At the minus end of each AAA cell in a toy's handset, a plate carries a coil spring and passes its current to a wire. Measured from the battery bay's floor, the cell's axis is 5.4 mm up; the spring is 5.5 mm across, is soldered on there and pushes with 2.8 to 4 N toward the bay's end wall, which backs the plate. The plastic floor is 1.2 mm thick. It has a 3.2 mm wide slot in the middle and one on each side, from 3.3 to 4.6 mm off the middle. A 0.8 mm wire waits beyond the floor. The bay is 11.3 mm deep. The plate must go in by hand and stay when cells are changed. 400,000 a year.

The wall takes the spring's push, so the plate needs only to conduct, solder and hold itself in. I stamp it from 0.3 mm phosphor bronze, nickel-plated; it is springy enough to make its own catches, so no screws are needed.

The body is 9 mm wide and 8.8 mm high. The middle part, 6.6 mm wide, gives the 5.5 mm spring a full seat. A tag runs down through the centre slot, with a 1.2 mm hole for the wire.

Along each edge a slit frees a prong 0.6 mm wide. Its barb passes the outer slot and springs out under the floor. To pass, it bends 0.35 mm over 8.45 mm, which gives 1.5 × 110,000 × 0.6 × 0.35 / 8.45² = 485 MPa, so the strip must be spring-hard. I start the prongs high up, at 7.2 mm, for this reason: prongs that began at the floor would be far too short to bend.

The model, in build123d:

```python
"""Spring plate. A plate in z = -CONTACT_T to 0, with a solder tag toward -x. It carries the spring at a cell's minus end."""

import math
from build123d import *

BAY_FLOOR_T = 1.2
CONTACT_T = 0.3
CONTACT_W = 9
CONTACT_H = 8.8
TAG_W, TAG_L, TAG_HOLE_AT, TAG_HOLE_D = 3, 4, 2.6, 1.2
BARB, PRONG_W, PRONG_ROOT, PRONG_SLIT = 0.45, 0.6, 7.2, 0.6


def discs(spots, d, z):
    """Circles at height z."""
    with BuildSketch(Plane.XY.offset(z)) as sketch:
        with Locations(*spots):
            Circle(d / 2)
    return sketch.sketch


def outline(points, plane=Plane.XY, r=0, corners=None):
    """A polygon on a plane, with all its corners, or the listed ones, rounded."""
    area = sum(a[0] * b[1] - a[1] * b[0] for a, b in zip(points, [*points[1:], points[0]]))
    with BuildSketch(plane) as sketch:
        Polygon(*(points if area > 0 else points[::-1]), align=None)
        if r:
            fillet([v for v in sketch.vertices() if any(math.dist((v.X, v.Y), c) < 1e-4 for c in corners or points)], r)
    return sketch.sketch


def contact_plate():
    """Half of the plate: a barbed prong at its edge springs out behind the bay's floor; the solder tag is in the middle."""
    edge, catch = CONTACT_W / 2, -BAY_FLOOR_T - 0.05
    inner, tip = edge - PRONG_W, catch - 1.8
    return [(CONTACT_H, edge), (catch, edge), (catch, edge + BARB), (catch - 0.4, edge + BARB), (tip, edge - 0.1), (tip, inner), (PRONG_ROOT, inner),
            (PRONG_ROOT, inner - PRONG_SLIT), (0, inner - PRONG_SLIT), (0, TAG_W / 2), (-TAG_L, TAG_W / 2 - 0.1)]


with BuildPart() as plate:
    extrude(outline([*contact_plate(), *[(x, -y) for x, y in contact_plate()[::-1]]]), -CONTACT_T)
    extrude(discs([(-TAG_HOLE_AT, 0)], TAG_HOLE_D, 0), -CONTACT_T, mode=Mode.SUBTRACT)

result = plate.part
```
